Please design the shaft bearing for a small stepper motor. Each motor has one at either end, 600,000 a year in all, and nobody will ever oil them.

Take the end plate's outer face as datum. The plate is 0.8 mm steel with a 5.7 mm hole, and the bearing must be fixed in it for good without loose hardware. The shaft is 2.47 mm. On the inside, a 6 mm nylon thrust washer runs against the front bearing's end, 2.0 mm in from the datum. On the outside, one end of the motor has a pinion on the shaft, 0.68 mm above the plate, and a second gear passing at 0.9 mm, and the other end locates in a 7.3 mm hole in a 1 mm frame.

The worst load is 26 N sideways, standing still in a jam. Running, it is about 19 N at 188 rpm.

With no oiling in service, the bearing has to carry its own oil, so it is sintered bronze, pressed to size and soaked. Nothing cuts the bore, which would close its pores.

The bush is 2.6 mm long, and its 2.5 mm bore gives the shaft 0.03 mm of play. Lead-ins at both ends leave 2.0 mm bearing. A jam presses 26 / (2.5 x 2.0) = 5 MPa on it, and running gives 4 MPa at 0.025 m/s, which is light duty for this material.

A 7.2 mm flange, 0.6 mm high, sits on the plate. It leaves 0.08 mm under the pinion and 0.3 mm under the second gear, and also fits the frame's locating hole.

Clinching fixes it. The tool peels a lip from the inner end, lays it behind the plate at 6.1 mm diameter and swells the body to fill the 5.7 mm hole. A pin in the tool sizes the bore at the same stroke. The end itself stays flat for the washer.

The model, in CadQuery:

```python
"""Bush. Clinching peels a lip from the nose, lays it behind the plate, and swells the body into the plate's hole; the tool's pin sizes the bore."""

import cadquery as cq

PLATE = 0.8
LEAD_IN, EDGE = 0.3, 0.15  # chamfers: where pieces go together, and elsewhere
BUSH_BORE, BUSH_FLANGE_D, BUSH_FLANGE_H = 2.5, 7.2, 0.6
BUSH_HOLE_D, BUSH_BODY_D, BUSH_NOSE_D, BUSH_LIP_D, BUSH_NOSE_H = 5.7, 5.6, 5.3, 6.1, 1.2  # clinched behind the plate


def turned(points):
    """A section of (radius, height) points, to revolve about Z."""
    return cq.Workplane("XZ").polyline(points).close()


def bush_blank():
    """The bush as pressed to size, sintered and soaked in oil, its flange above z = 0."""
    rim, seat, bore, nose = BUSH_FLANGE_D / 2, BUSH_BODY_D / 2, BUSH_BORE / 2, -PLATE - BUSH_NOSE_H
    return turned([(bore + LEAD_IN, nose), (seat - 2 * EDGE, nose), (seat - EDGE, nose + EDGE), (seat, nose + EDGE), (seat, 0), (rim, 0),
                   (rim, BUSH_FLANGE_H - EDGE), (rim - EDGE, BUSH_FLANGE_H - EDGE), (rim - 2 * EDGE, BUSH_FLANGE_H),
                   (bore + LEAD_IN, BUSH_FLANGE_H), (bore, BUSH_FLANGE_H - LEAD_IN), (bore, nose + LEAD_IN)]).revolve(360, (0, 0), (0, 1))


def ring(d, depth):
    """A ring around the nose, from the back of the plate down by depth."""
    return cq.Workplane("XY", origin=(0, 0, -PLATE)).circle(d / 2).circle(BUSH_NOSE_D / 2).extrude(-depth)


peeled, swelling = (BUSH_NOSE_H - EDGE) * (BUSH_BODY_D**2 - BUSH_NOSE_D**2), PLATE * (BUSH_HOLE_D**2 - BUSH_BODY_D**2)
lip_h = (peeled - swelling) / (BUSH_LIP_D**2 - BUSH_NOSE_D**2)
bush = (
    bush_blank()
    .cut(ring(BUSH_FLANGE_D, BUSH_NOSE_H))
    .union(ring(BUSH_LIP_D, lip_h))
    .union(ring(BUSH_HOLE_D, -PLATE))
)

result = bush
```
